M8 bolts pass vertically through the cross tubes of a welded steel robot frame. The tubes are 25 mm square with 1.5 mm walls, and tightening a bolt would squash them. Design the piece that takes the clamping force, 10 kN a bolt, from the tube's top face to its bottom face. Each tube has a 14 mm hole through both walls at every bolt. Flat plates, brackets and pillars bear on both faces, so nothing may stand proud once the frame is finished. The piece becomes a permanent part of the frame and is painted with it. Each robot has eight such places, and we build 100 robots a year.

A plain steel tube across the full 25 mm height does the job: 13.9 mm outside, to slip into the 14 mm holes, and 9 mm inside, to clear an M8 bolt. The 2.45 mm wall gives 88 mm² of section, so 10 kN presses it at 114 MPa, about half of S235's yield.

It is welded in at both ends. A weld on a flush end would stand up and tilt whatever is bolted there, so each outer edge has a 1.5 mm chamfer, as deep as the tube's wall. The weld fills that groove and is dressed flat, which also restores the bearing face.

At 800 a year it is a quick turned part: drill, chamfer, part off, chamfer the other end. Mild steel welds to the frame without trouble.

CAD program (CadQuery, mm):

```python
"""Frame sleeve."""

import cadquery as cq

TUBE = 25
SLEEVE_D = 13.9
SLEEVE_CHAMFER = 1.5
CLEAR = {2.5: 2.9, 3: 3.4, 4: 4.5, 5: 5.5, 6: 6.6, 8: 9, 10: 11}

sleeve = (
    cq.Workplane("XY")
    .circle(SLEEVE_D / 2)
    .extrude(TUBE)
    .edges("%CIRCLE")
    .chamfer(SLEEVE_CHAMFER)
    .faces(">Z")
    .workplane(origin=(0, 0, TUBE))
    .hole(CLEAR[8])
)

result = sleeve
```
